We need the plate that joins a gripping fixture to a robot's wrist. Take the wrist axis as datum.

Above is a flat flange, 50 mm across, with four M6 threads on a 40 mm circle at 45° to the plate's axes. Its 6 mm pin sits 20 mm from the centre on the y axis. A separate centring ring has a 20.04 mm shank, 9 mm long, below its shoulder, and must be a press fit.

Below are two 25 mm wide rails along y, at x = ±37.5 mm. They hold M5 threads at y = 0 and ±37.5 mm, starting 1.8 mm below the rails' top and 5 mm deep. The M6 screws are 20 mm long with 1.6 mm washers, and go in from below.

The load is 4.15 kg at twice gravity, 100 mm from the flange. Keep the mass low. Indoor use, 60 a year.

The load tilts the plate with 4.15 × 9.81 × 2 × 0.1 = 8 N m. Across screw pairs 28 mm apart that is about 145 N a screw, so stiffness and fit matter more than strength. I mill it from 6061-T6 and anodise it black, with the fits masked.

It is 100 mm square, to cover both rails, and 10 mm thick. The M6 screws then enter the flange by 20 − 10 − 1.6 = 8.4 mm. The centre hole is 20 H7 for the ring, and the pin hole 6 H7.

Six M5 heads lie flush in 5.2 mm counterbores, outside the flange's edge. Eight pockets from below, 7 mm deep, leave a 3 mm skin and solid metal round every screw. The corners are cut by 12 mm. Two plain 8 mm holes lie 40 mm from the centre and locate nothing.

The part in CadQuery (millimetres):

```python
"""Robot plate."""

import cadquery as cq

EDGE = 0.5
POCKET_R = 3.5  # corners of the lightening pockets
CLEARANCE = {3: 3.4, 4: 4.5, 5: 5.5, 6: 6.6}
COUNTERBORE = {3: 6, 4: 7.5, 5: 9, 6: 11}
SUNK = {3: 3.2, 4: 4.4, 5: 5.2, 6: 6.5}  # depth at which a cap head lies flush
SPINE_PITCH = 75
PLATE, PLATE_T, PLATE_CORNER, PLATE_R = 100, 10, 12, 4
FLANGE_PCD, FLANGE_SCREW, FLANGE_BORE = 40, 6, 20
FLANGE_PIN, FLANGE_PIN_AT = 6, (0, FLANGE_PCD / 2)
SPARE_HOLE, SPARE_PITCH = 8, 80
PLATE_POCKET, PLATE_POCKET_DEPTH = (14, 24), 7
PLATE_POCKETS = [(i * x, j * y) for x, y in ((15.5, 34), (SPINE_PITCH / 2, SPINE_PITCH / 4)) for i in (-1, 1) for j in (-1, 1)]
PLATE_SCREWS = [(x * SPINE_PITCH / 2, y * SPINE_PITCH / 2) for x in (-1, 1) for y in (-1, 0, 1)]


plate = (
    cq.Workplane("XY")
    .rect(PLATE, PLATE)
    .extrude(PLATE_T)
    .edges("|Z")
    .chamfer(PLATE_CORNER)
    .edges("|Z")
    .fillet(PLATE_R)
    .faces("<Z or >Z")
    .edges()
    .chamfer(EDGE)
)

plate = (
    plate.faces(">Z")
    .workplane(origin=(0, 0, PLATE_T))
    .cskHole(FLANGE_BORE, FLANGE_BORE + 2 * EDGE, 90)  # 20 H7, for the centring ring
    .pushPoints([FLANGE_PIN_AT])
    .cskHole(FLANGE_PIN, FLANGE_PIN + 2 * EDGE, 90)  # 6 H7, clocks the tool
    .polarArray(FLANGE_PCD / 2, 45, 360, 4)
    .hole(CLEARANCE[FLANGE_SCREW])
    .pushPoints([(0, -SPARE_PITCH / 2), (0, SPARE_PITCH / 2)])
    .cskHole(SPARE_HOLE, SPARE_HOLE + 2 * EDGE, 90)  # plain, clear of the flange
    .pushPoints(PLATE_SCREWS)
    .cboreHole(CLEARANCE[5], COUNTERBORE[5], SUNK[5])
)

pockets = (
    cq.Workplane("XY")
    .pushPoints(PLATE_POCKETS)
    .rect(*PLATE_POCKET)
    .extrude(PLATE_POCKET_DEPTH)
    .edges("|Z")
    .fillet(POCKET_R)
)

result = plate.cut(pockets)
```
